Under the nose of a survey drone hangs a small camera that tilts from 25° up to 90° down. This part carries its tilt motor and closes the top of its clear rain cup.

The datum is the middle of the tilt axis, with y along that axis and z up.

- Four rubber dampers hold the part from above at x, y = ±17 mm. Each needs a 6 mm hole in a 1.5 mm panel whose top lies at z = 34, and has a 3 mm bore right through.
- The cup's flange meets it at z = 22. The flange has six M2 screws on a 70 mm circle, the first at 30°, and a 60 mm bore.
- The motor's face stands at y = 23.5, with M2 threads at z = ±5.
- Leads enter at the centre through an 8 mm way, and water must not follow them.
- Motor and camera, with the cradle and screws that join them, weigh 27 g; allow 10 g of shock.
- Yearly need: 50.

A lid, a ring and a motor bracket are wanted in one light piece, fifty times a year. Sintered PA12 gives all three without tooling or joints.

The lid is 1.5 mm thick, as the dampers' grooves need, with four 6 mm holes. Below it a ring of 68 mm outside and 60 mm bore continues the cup's wall. Six 6.5 mm bosses on the ring take M2 heat-set inserts, so the cup can come off repeatedly.

The motor hangs on an arm 18 mm wide and 2.5 mm thick, which reaches down past the tilt axis. At 10 g the 27 g pull sideways with 2.65 N, about 32 mm below the lid: 85 N mm, or 4.5 MPa at the arm's root. The 1.5 mm lid that it hangs from is the weaker section: over the same 18 mm it takes up to 13 MPa, against some 45 MPa that sintered PA12 bears.

Round the lead hole a tapered spout rises 4 mm above the lid, so water lying there runs off the edge before it reaches the opening. The spout alone would not stop water that runs down the leads: they do not fill the 8 mm way, and the dampers' four 3 mm bores open into the cup as well. So before the cup goes on, the way is filled round the leads with neutral-cure silicone over its full 5.5 mm, with the leads spread so that it wets each one, and each damper's bore is closed with a dab of it at the lower end. The silicone in the way cures from both ends, 2.75 mm deep, so the cup stays off for two days. It also holds the leads fast: slack for the tilt is left below it and slack for the dampers above, and to change a lead it must be cut out and renewed. A shallow groove marks the edge under the lid.

The part in build123d (millimetres):

```python
"""Camera base."""

import math
from build123d import *

SUB = Mode.SUBTRACT
CLEAR = {2: 2.4, 3: 3.4, 4: 4.5}  # clearance holes
INSERT_L = {2: 4, 3: 6}  # heat-set inserts; their hole is the thread + 1


def sin(a):
    return math.sin(math.radians(a))


def cos(a):
    return math.cos(math.radians(a))


def polar(r, a):
    return (r * cos(a), r * sin(a))


def four(x, y):
    return [(x, y), (-x, y), (-x, -y), (x, -y)]


ARM_Z = 375  # axes of the drone's arms above the ground
PLATE_T = 1
WALL_H = 35
FLOOR_Z = ARM_Z - WALL_H / 2
BELLY_Z = FLOOR_Z - PLATE_T
CAMERA_Z = 303
CAMERA_POST_H = 10
CAMERA_PLATE_T = 1.5
DAMPER_H = 8
DAMPERS = four(17, 17)
DAMPER_HOLE = 6
BASE_TOP = BELLY_Z - CAMERA_POST_H - CAMERA_PLATE_T - DAMPER_H - CAMERA_Z
CUP_R = 32
CUP_T = 2
CUP_TOP = 22
CUP_FLANGE = 38
CUP_SCREWS = [polar(35, 30 + 60 * k) for k in range(6)]
YOKE_Y = 23.5
YOKE_T = 2.5
GIMBAL_SCREWS = [(0, 5), (0, -5)]


def xy(z=0):
    return Plane.XY.offset(z)


def xz(y=0):
    """Sketch x is X and sketch y is Z; the normal is -Y."""
    return Plane.XZ.offset(-y)


def outline(plane, *loops):
    """Polygons; a third number rounds that corner."""
    with BuildSketch(plane) as sketch:
        for loop in loops:
            with BuildLine():
                FilletPolyline(*[p[:2] for p in loop], radius=[p[2] if len(p) > 2 else 0 for p in loop], close=True)
            make_face()
    return sketch.sketch


def circles(plane, points, d):
    with BuildSketch(plane) as sketch:
        with Locations(*points):
            Circle(d / 2)
    return sketch.sketch


def mirrored(half):
    """A loop that is symmetric about the sketch's y axis."""
    return half + [(-p[0], *p[1:]) for p in half[::-1] if p[0]]


O = [(0, 0)]
WAY_D = 8

with BuildPart() as base:
    extrude(circles(xy(CUP_TOP), O, 2 * CUP_R + 4), BASE_TOP - CUP_TOP)
    extrude(circles(xy(CUP_TOP), CUP_SCREWS, 6.5), 8)
    extrude(circles(xy(CUP_TOP), O, 2 * (CUP_R - CUP_T)), BASE_TOP - CUP_TOP - CAMERA_PLATE_T, mode=SUB)
    extrude(outline(xz(YOKE_Y), mirrored([(9, -9, 8), (9, BASE_TOP - 1)])), -YOKE_T)  # arm of the tilt motor
    extrude(circles(xz(YOKE_Y), GIMBAL_SCREWS, CLEAR[2]), -YOKE_T, mode=SUB)
    extrude(circles(xy(CUP_TOP), CUP_SCREWS, 3), INSERT_L[2] + 2, mode=SUB)
    extrude(circles(xy(BASE_TOP), DAMPERS, DAMPER_HOLE), -CAMERA_PLATE_T, mode=SUB)
    extrude(circles(xy(BASE_TOP), O, WAY_D + 4), DAMPER_H / 2, taper=10)  # the leads' spout
    extrude(circles(xy(BASE_TOP), O, WAY_D), DAMPER_H / 2, both=True, mode=SUB)  # filled with silicone round the leads
    seam = xy(BASE_TOP - CAMERA_PLATE_T)
    extrude(circles(seam, O, 2 * CUP_FLANGE) - circles(seam, O, 2 * CUP_R + 3), -0.6, mode=SUB)  # seam under the lid

result = base.part
```
